This plate carries the main motor of a knitting machine, which hangs below it with its shaft up, and lets it slide to tension the belt.

Datum: the motor's axis at mid travel, in the plane of its flange; x away from the machine, z up.

- Motor: 68 kg, flange 300 mm, spigot 230 mm across and 4 mm high, four M12 screws on a 265 mm circle at 45°.
- Travel: 12 mm each way along x.
- A collar of 54 mm surrounds the shaft; from z 18 it widens to 84 mm, and turns.
- Support: a 12 mm upright plate from x −201 to −189, 334 mm wide, with its top at z 0; and two gussets at y ±158, out to x −59.
- A lug for the tension screw stands on top, from x 144 to 156.
- Belt pull: 81 N m / 0.035 m = 2.3 kN towards the machine, at z 51.
- Room: x up to 167, y ±258.
- 120 a year.

The motor must slide without straying sideways, so its spigot runs in a guide. The spigot is round and could turn there; the four screws in their slots limit that, and it doesn't shift the shaft. The guide is a recess in the underside, 230.4 mm wide and 4.5 mm deep; the 4 mm spigot doesn't touch its floor, and the flange seats flat. It is milled after the bracket is welded, because welding would distort it.

The plate is mild steel, laser-cut, 359 by 350 mm. At 15 mm thick it stays 3 mm below the turning collar. Four slots, 13.5 mm wide, give the screws their 24 mm of travel. The middle opening is 70 mm wide and clears the 54 mm collar by 8 mm all round.

The belt tips the motor with 2.3 kN × 51 mm = 117 N m, and the motor's weight acts against that. Beside the opening 280 mm of plate remain. Taken as 10.5 mm thick throughout, as under the recess, they have a modulus of 280 × 10.5² / 6 = 5,145 mm³, and the stress is 23 MPa.

The outer edge lies at x 158, just beyond the lug.

CAD program (CadQuery, mm):

```python
"""Motor shelf. The motor's spigot slides in the recess as the belt is tensioned."""

import cadquery as cq

LEG_OUT = 1520
MOTOR_R = 1723
MOTOR_CIRCLE = 265
MOTOR_SPIGOT = 230
MOTOR_SHELF_T = 15
MOTOR_SHELF_HALF = 175
MOTOR_SHELF_END = 158
MOTOR_SLIDE = 24
MOTOR_GUIDE = (MOTOR_SPIGOT + 0.4, 4.5)
CABINET_T = 2

# The motor's axis is the origin.
shelf_start = LEG_OUT + CABINET_T - MOTOR_R

result = (
    cq.Workplane("XY", origin=(shelf_start, 0, 0))
    .box(MOTOR_SHELF_END - shelf_start, 2 * MOTOR_SHELF_HALF, MOTOR_SHELF_T, centered=(False, True, False))
    .edges("|Z")
    .fillet(8)
    .faces(">Z")
    .workplane(origin=(0, 0, 0))
    .slot2D(MOTOR_SLIDE + 70, 70)
    .cutThruAll()
    .faces(">Z")
    .workplane(origin=(0, 0, 0))
    .polarArray(MOTOR_CIRCLE / 2, 45, 360, 4, rotate=False)
    .slot2D(MOTOR_SLIDE + 13.5, 13.5)
    .cutThruAll()
    .faces("<Z")
    .workplane(origin=(0, 0, 0))
    .slot2D(MOTOR_SLIDE + MOTOR_GUIDE[0], MOTOR_GUIDE[0])
    .cutBlind(-MOTOR_GUIDE[1])
)
```
